Two test ports on a cleanroom pass box end in KF25 flanges. They are opened only for filter tests, twice a year or so, and need a blank that closes them in between.

Work from the middle of the seal. A centring ring holds a 5 mm O-ring and keeps the two flange faces 3.9 apart; its lip is 26 in diameter and reaches 2 into each flange. A hinged clamp, 16 wide, draws the flanges together with 15° grooves; its bore is 32, and it fits flanges of 40.

Pressure is only a few hundred pascals, so the clamp's force is the real load. The port is wiped daily with alcohol or dilute peroxide and should leave nothing for dirt to sit in. 600 a year.

The KF25 standard settles the edge: 40 in diameter, a rim 3 thick, and a back that slopes at 15° to suit the clamp. In the face, a recess 26.2 in diameter and 2.5 deep takes the ring's 26 mm lip, with 0.5 to spare in depth. The face is therefore stopped by the ring's web and not by its lip.

Free to choose is the back. A flat boss 30 in diameter passes the clamp's 32 bore and ends 7.5 from the seal's middle, half a millimetre inside the clamp's side. It leaves 3.05 of metal behind the recess, plenty for a few hundred pascals. The boss has a 0.8 chamfer and no pocket or hole.

Every surface is round about one axis, so the cap is turned from stainless 304 bar: first the back, then face and recess in soft jaws.

CAD program (FreeCAD, mm):

```python
"""Port cap. KF25 blank flange."""

from math import radians, tan

import FreeCAD as App
import Part
from FreeCAD import Vector

KF_D = 40
KF_RIM = 3
KF_BACK = 15
KF_RECESS = 26.2
KF_RECESS_H = 2.5
KF_WEB = 3.9
CAP_BOSS_D = 30
CAP_OUT = 7.5
CAP_EDGE = 0.8


def flange_back(radius):
    """How far a flange's sloping back lies from the middle of the seal."""
    return KF_WEB / 2 + KF_RIM + (KF_D / 2 - radius) * tan(radians(KF_BACK))


face, boss = KF_WEB / 2, CAP_BOSS_D / 2
rim_top, back_top = flange_back(KF_D / 2), flange_back(boss)

rim = Part.makeCylinder(KF_D / 2, KF_RIM, Vector(0, 0, face))
back = Part.makeCone(KF_D / 2, boss, back_top - rim_top, Vector(0, 0, rim_top))
cap = Part.makeCylinder(boss, CAP_OUT - back_top, Vector(0, 0, back_top))
part = rim.multiFuse([back, cap]).removeSplitter()

top_edge = [e for e in part.Edges if abs(e.CenterOfMass.z - CAP_OUT) < 1e-4]
part = part.makeChamfer(CAP_EDGE, top_edge)

recess = Part.makeCylinder(KF_RECESS / 2, KF_RECESS_H, Vector(0, 0, face))
result = part.cut(recess)
Part.show(result)
```
